Nobody can reach this M12 nut with a spanner, so it has to hold itself against 80 N m while the bolt is turned from the far side. It also seats a disc spring at 34 kN.

Datum is the spring's outer face as tightened. Inward of it lies the spring: bore 51 mm, 6 mm thick, 7.1 mm high, on an aluminium floor. Outward is a T-slot. At 28 mm radius its arms begin 4.7 mm from the datum, and its mouth is 40 mm wide between lips that run from 5.4 to 11.9 mm. The nut enters the slot from the end, together with a free spring, which is 1.1 mm higher. It must stay captive when the bolt is out.

The bolt's tip ends 11 mm outside the datum, with a 1.5 mm point. An insulating sleeve, 16 mm outside, stands on the nut's inner end and must stay centred. Make 2,400 a year.

The nut is a flange with a spigot on one side and a flatted body on the other. The body is 45 mm round with two flats 39 mm apart. It rises 9.5 mm from the datum, so the flats overlap the lips by 4.1 mm. It turns less than 3° before its corners bear, at about 10 mm lever: 80,000 / (2 × 10.3) = 3.9 kN on each lip.

The 56 mm flange cannot pass the 40 mm mouth. It is 2.8 mm thick, so it slides in over a free spring with 0.8 mm to spare. The 50 mm spigot, 6 mm long, centres the spring and stays off the floor.

A socket 16.5 mm wide and 2 mm deep in the spigot holds the sleeve. That leaves 13.5 mm of thread, more than one bolt diameter, and the bolt's point just clears the end.

It is turned from 42CrMo4 bar, tapped and milled while soft, then hardened and plated.

The part in FreeCAD (millimetres):

```python
"""Joint nut."""

import FreeCAD as App
import Part
from FreeCAD import Vector

DISC_T = 6
SEAT_D = 56
SEAT_T = 2.8
SPIGOT_D = 50
BOLT_D = 12
NUT_D = 45
NUT_H = 9.5
NUT_AF = 39
NUT_CHAMFER = 1.5
SOCKET_D, SOCKET_H = 16.5, 2  # the sleeve stands in the nut and keeps it under the bolt


def ring(outside, bore, length):
    return Part.makeCylinder(outside / 2, length).cut(Part.makeCylinder(bore / 2, length))


def make_spring_seat(bore):
    """A flange that the T-slot retains, with a spigot that centres the disc spring."""
    bottom = Vector(0, 0, -DISC_T)
    flange = Part.makeCylinder(SEAT_D / 2, SEAT_T)
    spigot = Part.makeCylinder(SPIGOT_D / 2, DISC_T, bottom)
    hole = Part.makeCylinder(bore / 2, DISC_T + SEAT_T, bottom)
    return flange.fuse(spigot).cut(hole).removeSplitter()


nut = make_spring_seat(BOLT_D).fuse(ring(NUT_D, BOLT_D, NUT_H)).removeSplitter()
rim = [
    e for e in nut.Edges
    if abs(e.CenterOfMass.z - NUT_H) < 1e-4 and abs(e.Curve.Radius - NUT_D / 2) < 1e-4
]
nut = nut.makeChamfer(NUT_CHAMFER, rim)
for x in (-NUT_AF / 2 - SEAT_D, NUT_AF / 2):
    # flats between the lips of the T-slot
    nut = nut.cut(Part.makeBox(SEAT_D, SEAT_D, NUT_H, Vector(x, -SEAT_D / 2, SEAT_T)))
nut = nut.cut(Part.makeCylinder(SOCKET_D / 2, SOCKET_H, Vector(0, 0, -DISC_T)))

result = nut.removeSplitter()
Part.show(result)
```
